Front half of a toy astronaut's left arm, bent for good at the elbow. A rear half closes on it; the fixings between them are yours.

Datum: shoulder pivot on the seam plane; x outwards, z up.
- Shoulder lug: 17 mm round, 5.4 thick, centred on the seam, with a 5.24 mm fore-and-aft bore. An O-ring behind presses it forwards. Its rim is cut to 5.3 mm radius from 9° to 124° below outwards; the arm rises 80° and must stop at both ends. A disc inboard of the lug has its face at x = -9.15; a neck 13 high, as thick as the lug, joins the two and must stay clear as the arm rises.
- Fist: wrist at x 27.5, z -69.8, its axis leaning 10° outwards at the bottom. A 7 mm peg has a 10 x 1.8 mm head starting 3.9 up the axis, an O-ring above needing a 1.2 mm gap, and an outward lug 5 wide to 7.2 mm radius. Turns ±90°, then stops.

Loads: 90 N along the arm, 0.34 N m at the wrist. 100,000 a year.

Everything that moves is trapped between the halves, so this half is a shell with seats inside. ABS, injection moulded with 1.8 mm walls, opens straight forwards. As drawn, its white skin would not come out clean: the shoulder pad stands on a solid post 8.6 mm across, the stop block is up to 6 mm thick, the wrist's lower shelf nearly 4 mm, its stop block 2.7 mm and its upper shelf 1.9 mm, and each would leave a sink in the skin before it. Before the mould is made, the first three must be cored from behind, so that 1.1 mm ribs carry them, with a 5 mm boss in the middle of the pad, bored to 1.8 mm from the outside, and the pad's ribs reaching 7 mm each way from its middle. The last two must be thinned to 1.1 mm at the skin and braced by ribs as thick.

At the shoulder a 5 mm peg stands on a pad that the lug lies against. It is 7.6 mm long and bored for a screw from behind. Even if it had to carry 90 N alone at the lug's middle, 2.7 mm out, it would see 20 MPa; once the pad is cored, the foot of boss and ribs on the skin, 7.5 mm out, would see 18 MPa. Its tip also enters the rear half. A 35° block beside it runs in the lug's notch and gives both stops, with a rib tying it to the arm's flanks.

At the wrist one shelf with a half bore of 7.3 mm holds the peg's head. A second shelf, 1.2 mm above the head, squeezes the O-ring, and a block meets the peg's lug at the end of its turn.

Two more screw bosses and four sockets for locating pins keep the seam closed and flush. Raised panels, 0.4 mm high, suggest a space suit.

CAD program (build123d, mm):

```python
"""Left arm front, placed as in the whole toy: the origin is on the floor under its middle, the shoulder pivot at (40.5, 0, 205), and the front toward -y."""

import math
from collections import namedtuple
from functools import cache
from build123d import *

X, Y, Z = Vector(1, 0, 0), Vector(0, 1, 0), Vector(0, 0, 1)
FRONT, REAR = -1, 1  # halves of the arm, along y


def tan(degrees):
    return math.tan(math.radians(degrees))


WALL = 1.8
DRAFT = 1.5  # on outer faces
RIB_DRAFT = 0.6  # on ribs, bosses and bores
WELL_DRAFT = 1
RELIEF = 0.4  # height of raised panels
THROUGH = 60  # a feature that runs on until it meets the shell
LEAD_IN = 0.4  # chamfer at the mouth of a bore
RIM_PIN_D, RIM_PIN_L, RIM_BOSS_D = 1.8, 2, 3.8  # pins along the seams keep the halves flush
RIM_SLOT = 0.4  # their sockets are so much longer than wide, since two halves never shrink alike
PILOT_D, CLEAR_D, COUNTERBORE_D = 1.9, 2.6, 5
BOSS_D, WELL_D, WELL_FLOOR, SPIGOT = 5, 7.6, 2, 1
PIVOT_PLAY, SPIGOT_PLAY = 0.15, 0.3  # of a boss in its well: where it is a pivot, and where rim pins set the halves
RING_GAP = 1.2
SHOULDER = Vector(40.5, 0, 205)  # the swing (x) and spread (y) axes cross here
WRIST = Pos(68, 0, 135.2) * Rot(0, -10, 0)
Body = namedtuple("Body", "across seam rows tail arch", defaults=(1, 2))
UPPER_ARM = Body("x", 0, (
    (171.3, 45, 63, 8, 8, 2.6, -0.6, 0.6),
    (171.4, 41.5, 66.5, 10.8, 10.3, 2.6, -0.9, 0.9),
    (172.3, 39.3, 69, 12.8, 12.3, 2.6, -1, 1),
    (175, 38.6, 67.8, 12.8, 12.3, 2.6, -0.6, 0.6),
    (179, 37.8, 65, 12.4, 12, 2.7),
    (185, 36.5, 61, 11.7, 11.4, 2.8),
    (192, 35, 57, 10.8, 10.5, 2.9),
    (199, 32.8, 53.3, 9.8, 9.7, 3),
    (205, 31.6, 50.2, 9.3, 9.3, 3.2),
    (209.5, 32.6, 48.2, 8.8, 8.8, 3.2),
    (212.5, 35.4, 45.6, 7.8, 7.8, 3),
    (213.6, 38.3, 42.7, 5.2, 5.2, 2.6),
    (213.8, 39.7, 41.3, 2.8, 2.8, 2.2),
))
ELBOW = Body("x", 0, (
    (161, 46, 66.5, 10.3, 9.7, 2.5),
    (166, 45.3, 65.8, 10.3, 9.7, 2.5),
    (171, 44.8, 65.3, 10.3, 9.7, 2.5),
    (177, 43.5, 63, 10, 9.5, 2.5),
))
FOREARM = Body("x", 0, (
    (134.7, 56, 74, 10, 9, 2.3, -1.6, 1.6),
    (134.8, 52.5, 77, 12.5, 11, 2.3, -2.1, 2.1),
    (136.8, 50, 78.5, 14, 12, 2.2, -2.2, 2.2),
    (141, 48, 79.2, 15, 12.7, 2.1, -1.5, 1.5),
    (147, 46, 79, 15.5, 13, 2.1),
    (154, 44, 77.3, 15.5, 13, 2.1),
    (160, 42.5, 74.3, 14.7, 12.7, 2.1),
    (164, 43, 70.5, 13, 12, 2.1),
    (167, 45.3, 66.3, 11, 10.3, 2.1),
    (168.3, 48.5, 61.5, 7, 7, 2.1),
), tail=1.25)
RUNNING = 0.3
LUG_D, LUG_T, PIVOT_D = 17, 5.4, 5
STOP_R, STOP_FROM, STOP_SWEEP = 5.3, -124, 35  # the arm's stop block runs in a notch of the lug's rim
ARM_SCREWS = ((52, 181, -3, 7), (61, 153, -6, 7.5))  # x, z, y of the joint, pilot depth
ARM_PINS = ((53.8, 193.5), (39.5, 183), (46.3, 156), (76.3, 144))
ARM_PANEL = ((40.5, 174.8, 2), (64.8, 176.5, 2), (54, 195, 30), (42.5, 211, 1.5), (35.5, 197, 6))
FOREARM_PANEL = ((52.5, 138.6, 3), (76, 141.8, 3), (73, 158, 3), (58, 165.5, 8), (46, 160, 3))
PEG_D, PEG_HEAD_D, PEG_NECK, PEG_HEAD_T, PEG_LUG = 7, 10, 3.9, 1.8, 5


def faired(rows):
    """Rows at even steps along the smooth curves that the given rows steer."""
    rows = [(*r, r[6]) if len(r) == 7 else (*r, 0, 0)[:8] for r in rows]
    beyond = lambda a, b: tuple(2 * p - q for p, q in zip(a, b))
    net = [beyond(rows[0], rows[1]), *rows, beyond(rows[-1], rows[-2])]
    for k in range(2 * len(rows) - 1):
        i = min(k // 2, len(rows) - 2)
        t = k / 2 - i
        weights = ((1 - t) ** 3, 3 * t**3 - 6 * t * t + 4, -3 * t**3 + 3 * t * t + 3 * t + 1, t**3)
        yield [sum(w * v for w, v in zip(weights, column)) / 6 for column in zip(*net[i : i + 4])]


def half_section(body, side, z, lo, hi, minus, plus, n, rise_lo, rise_hi):
    """Poles (across, depth, z) of one row's curve from seam to seam."""
    poles, bow = [], (rise_hi + rise_lo) / 2
    for t in (0, 1 / 3, *range(1, 12), 12 - 1 / 3, 12):
        c, s, power = math.cos(t * math.pi / 12), math.sin(min(t, 12 - t) * math.pi / 12), 2 / (n * body.tail if t < 6 else n)
        u, h = math.copysign(abs(c) ** power if 1 <= t <= 11 else 1, c), (plus if side > 0 else minus) * s**power
        rise = (rise_hi - bow) * u + bow * abs(u) ** (body.arch if bow < 0 else 2)
        poles.append(Vector((lo + hi) / 2 + u * (hi - lo) / 2, h, z + rise))
    return poles


def heading(points, k):
    return sum(((b - a).normalized() for a, b in zip(points[max(k - 1, 0) : k + 1], points[max(k, 1) : k + 2])), Vector())


@cache
def skin(body, side, inset=0.0, first=0, last=None):
    """The half of a body on that side of its seam, lofted through rows first to last.
    With an inset it lies that far inside (outside, if negative) and reaches 1 past the seam."""
    net = [half_section(body, side, *row) for row in faired(body.rows)]
    normals = [[heading(row, j).cross(heading([r[j] for r in net], i)).normalized() for j in range(len(row))] for i, row in enumerate(net)]
    for row, out in zip(net, normals):
        for j in range(1, len(row) - 1):  # the inset, and the draft, which grows with the depth
            row[j] = row[j] - out[j] * inset - Vector(out[j].X, 0, out[j].Z) * (tan(DRAFT) * row[j].Y)
        for j, k in ((0, 1), (-1, -2)):
            foot = -1.0 if inset else 0.0
            row[j] = Vector(row[k].X, foot, row[k].Z) + Vector(out[k].X, 0, out[k].Z).normalized() * (tan(DRAFT) * (row[k].Y - foot))
    net = net[2 * first : None if last is None else 2 * last + 1]
    for rows, way in ((net, 1), (net[::-1], -1)):  # flat ends, with draft
        a, b, crown = rows[0][0], rows[0][-1], rows[0][7]
        chord = lambda p: a.Z + (b.Z - a.Z) * (p.X - a.X) / (b.X - a.X)
        tilt = way * max(way * (crown.Z - chord(crown)) / (crown.Y - a.Y), tan(DRAFT))
        lifts = [chord(p) + tilt * (p.Y - a.Y) - p.Z for p in rows[0]]
        for row, share in zip(rows, (1, 0.7, 0.35, 0.1)):
            for p, lift in zip(row, lifts):
                p.Z += lift * share
    across, pull = (X, Y) if body.across == "x" else (Y, X)
    knots = [0, 0, 0, *range(13), 12, 12, 12]
    curves = [Edge.make_bspline([across * p.X + pull * (body.seam + side * p.Y) + Z * p.Z for p in row], knots, 3) for row in net]
    outer = Shell.make_loft([Wire([curve]) for curve in curves]).face()
    edges = sorted(outer.edges(), key=lambda e: side * pull.dot(e @ 0.5))
    chords = [Edge.make_line(e @ 0, e @ 1) for e in edges[2:]]
    return Solid(Shell([outer, Face(Wire(edges[:2] + chords)), *(Face(Wire([e, c])) for e, c in zip(edges[2:], chords))])).fix()


def rod(at, way, d, length, draft=0.0):
    """A round from a point along a way; a positive draft widens it."""
    plane = Plane(Vector(at), x_dir=Y if abs(way.Y) < 0.9 and abs(way.X) > 0.5 else X, z_dir=way)
    return Solid.make_cone(d / 2, d / 2 + length * tan(draft), length, plane) if draft else Solid.make_cylinder(d / 2, length, plane)


def outline(corners, grow=0.0):
    """A closed wire through corners (u, v) or (u, v, radius), moved outward by grow."""
    points = [Vector(c[0], c[1]) for c in corners]
    turn = math.copysign(1, sum(a.cross(b).Z for a, b in zip(points, points[1:] + points[:1])))
    ways = [(b - a).normalized() for a, b in zip(points, points[1:] + points[:1])]
    moved = [p + (a + b).cross(Z) * (turn * grow / (1 + a.dot(b))) for p, a, b in zip(points, ways[-1:] + ways, ways)]
    runs = []
    for p, a, b, corner in zip(moved, ways[-1:] + ways, ways, corners):
        r = corner[2] if len(corner) > 2 else 0
        back = r * tan(a.get_angle(b) / 2)
        runs.append((p - a * back, p + (b - a).normalized() * (math.hypot(r, back) - r), p + b * back) if r else (p,))
    edges = []
    for run, after in zip(runs, runs[1:] + runs[:1]):
        if len(run) > 1:
            edges.append(Edge.make_three_point_arc(*run))
        edges.append(Edge.make_line(run[-1], after[0]))
    return Wire(edges)


def prism(plane, corners, depth, draft=0.0):
    """An outline on a plane, extruded by depth along its normal (against it, if negative); a positive draft widens it."""
    if not draft:
        return Solid.extrude(Face(plane * outline(corners)), plane.z_dir * depth)
    return Solid.make_loft([plane * outline(corners), plane.offset(depth) * outline(corners, abs(depth) * tan(draft))], ruled=True)


def span(u0, u1, v0, v1, r=0):
    return ((u0, v0, r), (u1, v0, r), (u1, v1, r), (u0, v1, r))


def centred(u, v, width, height, r=0):
    return span(u - width / 2, u + width / 2, v - height / 2, v + height / 2, r)


def sector(centre, r0, r1, start, end):
    """The four corners of a piece of a ring about a place (x, z)."""
    return tuple((centre.X + r * math.cos(math.radians(a)), centre.Z + r * math.sin(math.radians(a))) for r, a in ((r0, start), (r1, start), (r1, end), (r0, end)))


def at_y(y):
    """The plane (x, z) at that y. Its normal is -y."""
    return Plane.XZ.offset(-y)


def along_y(corners, y, side, depth=THROUGH, draft=0.0):
    return prism(at_y(y), corners, -side * depth, draft)


def rib(corners, side):
    """A wall inside a half that opens along y, from the seam to the shell."""
    return along_y(corners, -2 * side, side, 34, RIB_DRAFT)


def mouth(at, way, d, size=LEAD_IN):
    """The lead-in of a bore that starts at a point and runs along a way."""
    return rod(at, way, d + 2 * size, size + 0.1, -45)


def peg(at, way, d, length, draft=0.0, tip=0.3):
    """A round with a chamfered tip."""
    shank = length - tip
    return rod(at, way, d, shank, draft) + rod(at + way * shank, way, d + 2 * shank * tan(draft), tip, -45)


def rim_bosses(places, way, d=RIM_BOSS_D):
    """Swellings of the wall at places on the seam; way leads into the half."""
    return [rod(at - way * 1.5, way, d, 24, RIB_DRAFT) for at in places]


def rim_pins(places, way):
    return [peg(at, -way, RIM_PIN_D, RIM_PIN_L, -RIB_DRAFT) for at in places]


def rim_sockets(places, way, anchor, depth=RIM_PIN_L + 0.4):
    """One round fit, at the anchor, sets the halves to each other; every other socket is a slot that points at it."""
    cuts, d = [], RIM_PIN_D + 0.08
    for at in places:
        if at == anchor:
            cuts += [rod(at, way, d, depth, -RIB_DRAFT), mouth(at, way, d, 0.3)]
            continue
        for width, length, taper in ((d, depth, RIB_DRAFT), (d + 0.6, 0.4, 45)):
            with BuildPart(mode=Mode.PRIVATE) as slot:
                with BuildSketch(Plane(at, x_dir=anchor - at, z_dir=way)):
                    SlotCenterToCenter(RIM_SLOT, width)
                extrude(amount=length, taper=taper)
            cuts.append(slot.part)
    return cuts


def on_seam(places, x=None):
    """Places (x, z) on the seam y = 0, or (y, z) on a seam at that x."""
    return [Vector(u, 0, z) if x is None else Vector(x, u, z) for u, z in places]


def boss(at, way, length=THROUGH):
    """The post that a screw cuts its thread in; at is its tip, way the screw's travel."""
    return rod(at, way, BOSS_D, length, RIB_DRAFT)


def pilot(at, way, depth):
    return [rod(at, way, PILOT_D, depth, -RIB_DRAFT), rod(at, way, PILOT_D + 0.6, 0.3, -45)]


def well(at, way):
    """The post that takes the screw's head, and the boss's tip as a spigot."""
    return rod(at + way * SPIGOT, -way, WELL_D, THROUGH, WELL_DRAFT)


def boss_tip(at, way, length):
    """What of a boss stands past the seam."""
    return rod(at, way, BOSS_D - 0.1, length, RIB_DRAFT)


def well_tip(at, way, length):
    return rod(at + way * SPIGOT, -way, WELL_D - 0.1, length, WELL_DRAFT)


def counterbore(at, way):
    return [rod(at, -way, CLEAR_D, WELL_FLOOR), rod(at - way * WELL_FLOOR, -way, COUNTERBORE_D, THROUGH, RIB_DRAFT)]


def well_bores(at, way, play=SPIGOT_PLAY):
    return [rod(at, way, BOSS_D + play, SPIGOT + 0.1, 5), mouth(at + way * SPIGOT, -way, BOSS_D + play + 0.15), *counterbore(at, way)]


def screw_posts(screws, side, pins, swelling=RIM_BOSS_D):
    """Bosses and sockets in a front half, or wells and rim pins in a rear one, for screws (x, z, y of the joint, pilot depth)
    driven from behind: the posts, what stands past the seam, and the holes."""
    places, pins = [(Vector(x, y, z), depth) for x, z, y, depth in screws], on_seam(pins)
    posts = [(boss if side == FRONT else well)(at, -Y) for at, _ in places] + rim_bosses(pins, Y * side, swelling)
    if side == FRONT:
        return posts, [boss_tip(at, -Y, at.Y) for at, _ in places if at.Y > 0], [h for at, depth in places for h in pilot(at, -Y, depth)] + rim_sockets(pins, -Y, pins[0])
    return posts, [well_tip(at, -Y, SPIGOT - at.Y) for at, _ in places if at.Y < SPIGOT] + rim_pins(pins, Y), [h for at, _ in places for h in well_bores(at, -Y)]


PAD_Y = {FRONT: -LUG_T / 2, REAR: LUG_T / 2 + RING_GAP}  # the lug lies on the front pad, an O-ring between it and the rear one
SHOULDER_JOINT = SHOULDER + Y * (PAD_Y[REAR] + SPIGOT)
PEG_TOP = PEG_NECK + PEG_HEAD_T


def lug_slot(side):
    """Room for the shoulder hub's lug, open over the arm's top."""
    x, z = SHOULDER.X, SHOULDER.Z
    slot = ((x - 14, z - 7), (x, z - 7), (x + 7, z - 1.8), (x + 14, z + 1.5), (x + 14, z + 14), (x - 14, z + 14))
    return along_y(slot, -side, side, 1 + LUG_T / 2 + 0.25) + rod(SHOULDER - Y * side, Y * side, LUG_D + 0.6, 1 + LUG_T / 2 + 0.25)


def wrist_bore():
    return WRIST * rod(-Z * 3, Z, PEG_D + RUNNING, PEG_NECK + 3.5)


@cache
def arm_half(side):
    """Upper arm, fixed elbow and forearm in one. Above the wrist's eye a shelf presses an O-ring on the fist's peg,
    and a stop meets the peg's lug"""
    posts, tips, holes = screw_posts(ARM_SCREWS, side, ARM_PINS)
    pad, shelf, stop_x = SHOULDER + Y * PAD_Y[side], PEG_TOP + RING_GAP, -PEG_LUG / 2
    with BuildPart() as room:
        add(skin(UPPER_ARM, side, WALL, first=3))
        add(skin(ELBOW, side, WALL))
        add(skin(FOREARM, side, WALL, first=2, last=8))
        add([*posts, WRIST * rib(span(-6.5, 6.5, -3, PEG_NECK - 0.03), side), WRIST * rib(span(stop_x - 3, 16, shelf, shelf + 1.6), side)], mode=Mode.SUBTRACT)
        add(WRIST * along_y(span(stop_x - 2.6, stop_x - 0.02, 0, shelf + 0.8), side * PEG_HEAD_D / 2, side, 14, RIB_DRAFT), mode=Mode.SUBTRACT)
        add(rod(pad, Y * side, 8.6, 12, RIB_DRAFT), mode=Mode.SUBTRACT)
        foot = pad.Y + side * 0.4  # the stop block's foot, and the rib that ties it to both flanks
        add(along_y(sector(SHOULDER, 3.8, LUG_D / 2 + 1.4, STOP_FROM - 1, STOP_FROM + STOP_SWEEP + 1), foot, side, 12, RIB_DRAFT), mode=Mode.SUBTRACT)
        add(along_y(centred(SHOULDER.X + 2, SHOULDER.Z - 6.8, 26, 1.2), foot + side * 0.2, side, 12, RIB_DRAFT), mode=Mode.SUBTRACT)
    with BuildPart() as half:
        for body in (UPPER_ARM, ELBOW, FOREARM):
            add(skin(body, side))
        add(skin(UPPER_ARM, side, -RELIEF, first=2) & along_y(ARM_PANEL, side * 4, side, 14, -DRAFT))
        add(skin(FOREARM, side, -RELIEF) & along_y(FOREARM_PANEL, side * 4, side, 16, -DRAFT))
        add(room.part, mode=Mode.SUBTRACT)
        add([lug_slot(side), wrist_bore()], mode=Mode.SUBTRACT)
        add(along_y(sector(SHOULDER, STOP_R + 0.5, LUG_D / 2 + 1.2, STOP_FROM, STOP_FROM + STOP_SWEEP), side * 0.1, side, abs(foot) + 0.4, RIB_DRAFT))
        if side == FRONT:
            add([rod(pad, -Y, 8, 1), peg(pad, Y, PIVOT_D, SHOULDER_JOINT.Y - pad.Y, -RIB_DRAFT)])
            add(pilot(SHOULDER_JOINT, -Y, 10.5), mode=Mode.SUBTRACT)
        else:
            add(tips)
            add(well_bores(SHOULDER_JOINT, -Y, PIVOT_PLAY), mode=Mode.SUBTRACT)
        add(holes, mode=Mode.SUBTRACT)
    return half.part


result = arm_half(FRONT)
```
